- Long side member of a milking robot's platform. It carries two rocking legs and one side of an upright frame.
- Datum: the rear leg's pivot; heights from the deck's top; widths outward from the plane where the cross members butt.
- Leg pivots: M10 bolts at 0 and 600 mm, 27 mm below the top. Each takes up to 700 N along its leg, 25 mm inside the butting plane.
- Cross brace: M8 bolts at 50, 205, 395 and 550 mm, also 27 mm down, on end plates that bear on the butting plane.
- Frame feet, 110 x 45 mm, on the deck: M8 bolts at -114, -30, 278 and 362 mm, 25 mm outward.
- Cross ties, flush with the top: from -175 to -125 and from 665 to 715 mm.
- Wet floor, dung, daily hosing.
- Two a year.

The rail needs an upright face for the pivots and brace, and a level one for the frame's feet. An angle gives both in one piece: 50 x 50 x 5, S235, sawn to 890 mm so that its ends finish flush with the outer edges of the ties.

The upright leg lies on the butting plane and the level leg points outward. The axes of the feet's bolts then stand 20 mm clear of the upright, which leaves room for a spanner.

Pivot holes are 10.2 mm, close on their M10 bolts, because play there would show at the robot's arm. The M8 holes are 9 mm, so that welded neighbours still go on. At 700 N a pivot bolt presses on its hole with only 14 MPa (700 N on 10 x 5 mm). Its overhang matters more: it bends the upright by 19 N m, about 90 MPa over 50 mm of length, which 5 mm of S235 bears.

All holes are drilled from the rear end as the one reference. The rail is galvanised after welding to its ties.

CAD program (CadQuery, mm):

```python
"""Far rail.

The origin is the rear end, at the deck's top on the butting plane: x runs outward, y down and z to the rear,
so the rear leg's pivot is at z = -175. The constants along the rail count from 100 mm behind that pivot.
"""

import cadquery as cq

SIDES = (-1, 1)  # toward the rail's rear end, toward its front end
CLEAR = {3: 3.4, 4: 4.5, 5: 5.5, 6: 6.6, 8: 9, 10: 11}
ANGLE, ANGLE_T = 50, 5
CENTRE_X = 400
DECK_Z, RAIL_X0, RAIL_L, RAIL_Y = 370, -75, 890, 203
PIVOT_Z, PIVOT_SPAN, PIVOT_HOLE = 343, 600, 10.2
BRACE_BOLTS = (95, 250)  # each way from CENTRE_X, midway between the leg pivots
POST_X = 28
POST_Y = 228
STAY_X = 420
PAD_BOLTS = 84


def angle_iron(side, wall, length):
    return (
        cq.Workplane("XY")
        .polyline([(0, 0), (side, 0), (side, wall), (wall, wall), (wall, side), (0, side)])
        .close()
        .extrude(length)
    )


def side_hole(x, z, d, depth):
    """A hole along y through a leg that lies on y = 0."""
    return cq.Workplane("XZ").center(x, z).circle(d / 2).extrude(-depth)


PAD_HOLES = [x + s * PAD_BOLTS / 2 for x in (POST_X, STAY_X) for s in SIDES]
BRACE_HOLES = [CENTRE_X + s * x for s in SIDES for x in BRACE_BOLTS]
PIVOT_HOLES = [CENTRE_X + s * PIVOT_SPAN / 2 for s in SIDES]


def make_near_rail():
    rail = angle_iron(ANGLE, ANGLE_T, RAIL_L)
    for x in PAD_HOLES:
        rail = rail.cut(side_hole(POST_Y - RAIL_Y, x - RAIL_X0, CLEAR[8], ANGLE_T))
    for holes, d in ((BRACE_HOLES, CLEAR[8]), (PIVOT_HOLES, PIVOT_HOLE)):
        rail = rail.cut(
            cq.Workplane("YZ")
            .pushPoints([(DECK_Z - PIVOT_Z, x - RAIL_X0) for x in holes])
            .circle(d / 2)
            .extrude(ANGLE_T)
        )
    return rail


result = make_near_rail().mirror("XY")
```
